- Floor of one bay of a machine frame; an electrical cabinet stands on it.
- Datum: x from the inner face of the frame's end rail, y from the bay's middle line, z from the rails' top.
- Two rails, 30 deep, with inner faces at y ±210. Each has a slot for M5 nuts 15 below the top. A cross rail closes the bay at x 385.
- The surface is to lie flush with the rails.
- Cabinet: 21 kg, four M5 screws from below, at x 45 and 95, y -105 and 190.
- Three cable glands come down at x 70, y -40, 40 and 120. Their nuts, 40.4 over corners and 3 thick, hang under the cabinet's floor.
- Leads pass beneath. Indoors, with paint splashes.
- 20 a year.

Both side rails have a slot facing the bay, so the panel is a channel: a flat top with two legs folded down 26 mm and screwed into those slots. It sits flush and needs no ledge. It is 383 long, which leaves 1 mm at either end. Across the bay it is 419.5 wide over the legs, with no plus tolerance. At 420, just what lies between the rails, 0.1 mm of powder on each leg would make it 0.2 too wide to drop in; at 419.5 the coated panel has 0.3 to spare.

The gland nuts would hold the cabinet off the floor. Their holes are therefore 46 mm, and the nuts sink into the 3 mm sheet.

Suppose that the cabinet's 206 N enters only at its four screws. If a band only 100 mm wide carried it across the 420 mm span, the moment at the first gland hole would be about 7300 N mm on 54 mm of sheet: 90 MPa. 5052-H32 yields at about 193, and it folds at an inside radius of one thickness.

Laser and brake make it without tooling; powder coat covers it.

The part in CadQuery (millimetres):

```python
"""Left panel. Its x starts at its own end, 1 from the end rail's inner face; CROSS_X, CAB_SCREWS and CABLE_PORTS are measured from the frame's outer corner."""

import cadquery as cq

CELL = 30
HALF = CELL / 2
STATION_D = 600
WELL = STATION_D - 6 * CELL  # between the flat floor rails
CROSS_X = (430, 585, 725)
PANEL_T, PANEL_GAP, PANEL_LEG, PANEL_SCREW = 3, 1, 26, 45
PANEL_PLAY = 0.5  # across the bay, before powder coat; the width over the legs has no plus tolerance
CAB_SCREWS = [(x, y) for x in (75, 125) for y in (195, 490)]
CABLE_PORTS, PORT_D = [(100, 260), (100, 340), (100, 420)], 32
CLEAR = {1.6: 1.8, 2.5: 2.9, 3: 3.4, 4: 4.5, 5: 5.5, 6: 6.6, 8: 9}

LEFT_PANEL = (CELL + PANEL_GAP, CROSS_X[0] - HALF - PANEL_GAP)


def floor_panel(x0, x1):
    """Flush with the floor rails; its two legs are screwed into their inner slots."""
    length, width = x1 - x0, WELL - PANEL_PLAY
    base = cq.Workplane("XY", origin=(0, 0, -PANEL_LEG))
    outside = (
        base.box(length, width, PANEL_LEG, centered=(False, True, False))
        .edges("|X and >Z")
        .fillet(2 * PANEL_T)
    )
    inside = (
        base.box(length, width - 2 * PANEL_T, PANEL_LEG - PANEL_T, centered=(False, True, False))
        .edges("|X and >Z")
        .fillet(PANEL_T)
    )
    screws = (
        cq.Workplane("XZ", origin=(0, WELL / 2, 0))
        .pushPoints([(PANEL_SCREW, -HALF), (length - PANEL_SCREW, -HALF)])
        .circle(CLEAR[5] / 2)
        .extrude(WELL)
    )
    return outside.cut(inside).cut(screws)


station = cq.Workplane("XY", origin=(-LEFT_PANEL[0], -STATION_D / 2, 0))
cab_screws = station.pushPoints(CAB_SCREWS).circle(CLEAR[5] / 2).extrude(-PANEL_T)
cable_ports = station.pushPoints(CABLE_PORTS).circle((PORT_D + 14) / 2).extrude(-PANEL_T)

result = floor_panel(*LEFT_PANEL).cut(cab_screws).cut(cable_ports)
```
